A drone lands on four flat legs, each 21 mm wide and 3 mm thick with a rounded end, and every leg needs a foot. The feet must lift the plate enough that a 1.2 mm battery strap running under it lies at least 3 mm off the ground while the leg is unbent. Each one takes 39 N on a firm landing and gets dragged over grass and gravel. It has to go on from the leg's tip and stay there. The maker needs 240 a year.

The strap and its clearance call for at least 4.2 mm below the leg, and I give the foot 4.5 mm. That leaves the strap 3.3 mm above the ground.

The foot is a sleeve with a sole under it, sintered in PA12, a tough plastic that can be renewed without replacing the leg. The opening is 21.3 x 3.3 mm, so the sleeve slides over the tip with 0.3 mm of play, and adhesive then holds it. At 35 mm long it has plenty of surface to bond and resists being levered off.

Only the sole touches the ground. It is 20 x 14 mm with 5 mm corners, and its lower edge is rounded to 2 mm so that it skids over gravel and doesn't dig in. The sleeve's own walls can stay thin, at 1.2 to 1.5 mm, since the load passes straight from leg to sole.

The part in build123d (millimetres):

```python
"""Foot."""

from build123d import *

PLATE = 3
PRINT_PLAY = 0.3  # between a printed piece and what it fits
FOOT_WALL = 1.5
FOOT_L = 35
SOLE, SOLE_L, SOLE_W = 4.5, 20, 14  # a pad under each foot keeps the strap off the ground
LEG_W = 21

with BuildPart() as foot:
    with BuildSketch(Plane.YZ):
        RectangleRounded(LEG_W + 2 * FOOT_WALL, PLATE + 2 * FOOT_WALL, 1.2)
        with Locations((0, PRINT_PLAY / 2)):
            Rectangle(LEG_W + PRINT_PLAY, PLATE + PRINT_PLAY, mode=Mode.SUBTRACT)
    extrude(amount=FOOT_L / 2, both=True)
    with BuildSketch(Plane.XY.offset(-PLATE / 2 - FOOT_WALL)):
        RectangleRounded(SOLE_L, SOLE_W, 5)
    extrude(amount=FOOT_WALL - SOLE)
    fillet(foot.edges().group_by(Axis.Z)[0], 2)

result = foot.part
```
